Inside each non-driven wheel of a 20 t cart is a core that joins the bought tyre to its bearings. We need 60 a year.

Datum is the wheel's mid-plane. The tyre comes on a steel band of 280 mm H8 bore, 200 mm wide, and is pressed on; it must never creep. Two sealed bearings, 70 x 125 x 38, sit with their outer faces at ±100 mm. The axle stands still and the wheel turns. An 82 mm spacer fills the 124 mm between the inner rings. The fork's legs face the wheel at ±112 mm, so stay inside that.

The tyre carries up to 78 kN, and up to 47 kN sideways when the wheel is twisted on dry concrete. Speed is walking pace or less. The hall is dusty.

Most of a solid drum between 125 and 280 mm would be idle metal, so the core is a hub and a rim joined by a 30 mm web in the mid-plane. A recess 85 mm deep on each side makes that shape. Machining it from bar would waste material and hours, so it is sand cast in steel. The recess walls have 3 mm of draft and 10 mm fillets at the floor, for the pattern and for the side load.

The outside is ground to 280.3 mm, and the interference grips the band. At the faces the rim is about 15 mm thick, and so is the hub round the bearings.

Because the wheel turns about a fixed axle, the outer rings need the tight fit. Their seats are 124.95 mm, each 38 mm deep. Between them the bore narrows to 110 mm, leaving 7.5 mm shoulders that pass side load into the core and still clear the spacer.

The model, in build123d:

```python
"""Carrier core."""

from functools import cache
from build123d import *

WHEEL_W = 200
CORE_D = 280
CORE_SEAT = CORE_D + 0.3
CORE_HUB_D, CORE_RIM_D, CORE_RECESS, CORE_DRAFT, CORE_FILLET = 155, 250, 85, 3, 10
WHEEL_SEAT, WHEEL_KEY, WHEEL_KEY_DEPTH = 90, (25, 14, 160), (9, 5.4)  # DIN 6885
CARRIER_BEARING = (70, 125, 38)
CARRIER_BORE = 110
SIDES = (-1, 1)
CUT = Mode.SUBTRACT


def block(xs, ys, zs, mode=Mode.ADD):
    with Locations((min(xs), min(ys), min(zs))):
        Box(abs(xs[1] - xs[0]), abs(ys[1] - ys[0]), abs(zs[1] - zs[0]), align=Align.MIN, mode=mode)


def half_section(*points):
    """The section of a turned piece, from (diameter, z) corners."""
    with BuildSketch(Plane.XZ) as section:
        Polygon(*[(d / 2, z) for d, z in points], align=None)
    return section.sketch


def recess_section(s):
    """The cast recess in one side of a wheel core."""
    face, floor = s * (WHEEL_W / 2 + 5), s * (WHEEL_W / 2 - CORE_RECESS)
    with BuildSketch(Plane.XZ) as section:
        Polygon((CORE_HUB_D / 2, face), (CORE_HUB_D / 2 + CORE_DRAFT, floor), (CORE_RIM_D / 2 - CORE_DRAFT, floor), (CORE_RIM_D / 2, face), align=None)
        fillet(section.vertices().group_by(Axis.Y)[0 if s > 0 else -1], CORE_FILLET)
    return section.sketch


def wheel_core(bore, keyway):
    """bore: (diameter, z) corners from the middle out to one face."""
    d, half = CORE_SEAT, WHEEL_W / 2
    with BuildPart() as core:
        revolve(half_section((d - 4, -half), (d, 4 - half), (d, half - 4), (d - 4, half), *bore[::-1], *[(b, -z) for b, z in bore]), Axis.Z)
        for s in SIDES:
            revolve(recess_section(s), Axis.Z, mode=CUT)
        if keyway:
            block((0, WHEEL_SEAT / 2 + WHEEL_KEY_DEPTH[1]), (-WHEEL_KEY[0] / 2, WHEEL_KEY[0] / 2), (-half, half), CUT)
    return core.part


CARRIER_SEAT, CARRIER_SHOULDER = CARRIER_BEARING[1] - 0.05, WHEEL_W / 2 - CARRIER_BEARING[2]
CARRIER_CORE_BORE = [(CARRIER_BORE, CARRIER_SHOULDER), (CARRIER_SEAT, CARRIER_SHOULDER), (CARRIER_SEAT, WHEEL_W / 2 - 1), (CARRIER_SEAT + 2, WHEEL_W / 2)]


@cache
def make_carrier_core():
    return wheel_core(CARRIER_CORE_BORE, keyway=False)


result = make_carrier_core()
```
